- One of two parallel plates that form a hinge, so that a held pane can swivel 90 degrees each way.
- Datum: the 30 mm hinge pin. The plates are welded to the back of a 250 mm disc, 103 mm from the pin's axis.
- Between them, 55 mm apart, sits a tongue 50 mm thick and 68 mm wide.
- A sprung 12 mm pin on the tongue's side locks the hinge straight and at each quarter turn. With the hinge straight it stands 75 mm from the axis, directly away from the disc. It enters one plate by 11 mm, with a 1 mm chamfer at its tip.
- Two 16 mm bars cross between the plates as end stops, 42 mm toward the disc and 75 mm to each side.
- One plate's outer face takes a 10 x 24 mm block that keeps the hinge pin from turning, centred 21.5 mm toward the disc.
- Away from the disc, 125 mm round the axis is free in the plates' own planes. The locking pin's holder lies 2 mm outside one plate.
- Loads: 6.8 kN of weight along the hinge axis, and 1.7 kN m about it held by the locking pin.
- 300 a year.

With the hinge axis upright, the weight tries to bend a plate away from its weld. If one plate takes it all, 6.8 kN at 103 mm is 0.70 kN m over a 200 mm width. In 12 mm plate that is about 145 MPa; 8 mm would reach some 330 MPa, close to the yield of S355. So I choose 12 mm.

The locking pin sets the outline. It needs holes on a 75 mm radius at the straight position and at both quarter turns, and 1.7 kN m there means 23 kN. The pin's full width bears on 10 mm of the plate, at about 190 MPa, which S355 carries. A round end of 100 mm radius leaves 19 mm of metal outside the holes and clears the neighbours as it turns. The sides run straight down from it to the disc.

The locking holes are 12.5 mm, which gives the pin 0.25 mm each way, and the stop bars get 16.3 mm for welding. Their welds are ground flush on the outside, since the pin's holder passes 2 mm away. At the brief's 42 mm the bars would touch the tongue exactly at the quarter turn, where the pin must drop in. A bar 0.15 mm off in its hole and two coats of paint of 0.08 mm could then stop the hinge 0.31 mm short, and the pin would stay out. So I set the bars' holes 1.5 mm further, at 43.5 mm toward the disc: the hinge stops about 1 degree past the quarter turn, and the pin alone sets it. Only these plates hold the bars, so no other piece changes; I ask the lead engineer to correct the brief's 42 mm. The plate is laser-cut. The hinge holes are reamed in line after welding, and both plates are identical.

The model, in FreeCAD:

```python
"""Clevis ear."""

import math
import FreeCAD as App
import Part
from FreeCAD import Vector

WELD_GAP = 0.3  # on the diameter of a hole that a bar or tube is welded into
PIN_30_D = 30
HEAD_W = 68
EAR_T, EAR_R, EAR_HIGH, INDEX_R, INDEX_D, PEG = 12, 100, 103, 75, 12.5, (16, 75)
PEG_ROOM = 1.5  # from peg to tongue at a quarter turn, so that only the locking pin sets it


def polar(r, angle):
    return (r * math.cos(math.radians(angle)), r * math.sin(math.radians(angle)))


def holes(d, *places):
    """Right through, along z."""
    return [Part.makeCylinder(d / 2, EAR_T + 2, Vector(x, y, -1)) for x, y in places]


PEGS = [(side * PEG[1], HEAD_W / 2 + PEG[0] / 2 + PEG_ROOM) for side in (-1, 1)]  # they meet the tongue just past a quarter turn
SWIVEL_INDEX = [polar(INDEX_R, angle) for angle in (0, 180, 270)]

left, right = Vector(-EAR_R, 0, 0), Vector(EAR_R, 0, 0)
top_left, top_right = Vector(-EAR_R, EAR_HIGH, 0), Vector(EAR_R, EAR_HIGH, 0)
outline = Part.Wire([
    Part.Arc(left, Vector(0, -EAR_R, 0), right).toShape(),
    Part.LineSegment(right, top_right).toShape(),
    Part.LineSegment(top_right, top_left).toShape(),
    Part.LineSegment(top_left, left).toShape(),
])

part = Part.Face(outline).extrude(Vector(0, 0, EAR_T))
part = part.cut(
    holes(PIN_30_D, (0, 0))
    + holes(INDEX_D, *SWIVEL_INDEX)
    + holes(PEG[0] + WELD_GAP, *PEGS)
)

result = part
Part.show(result)
```
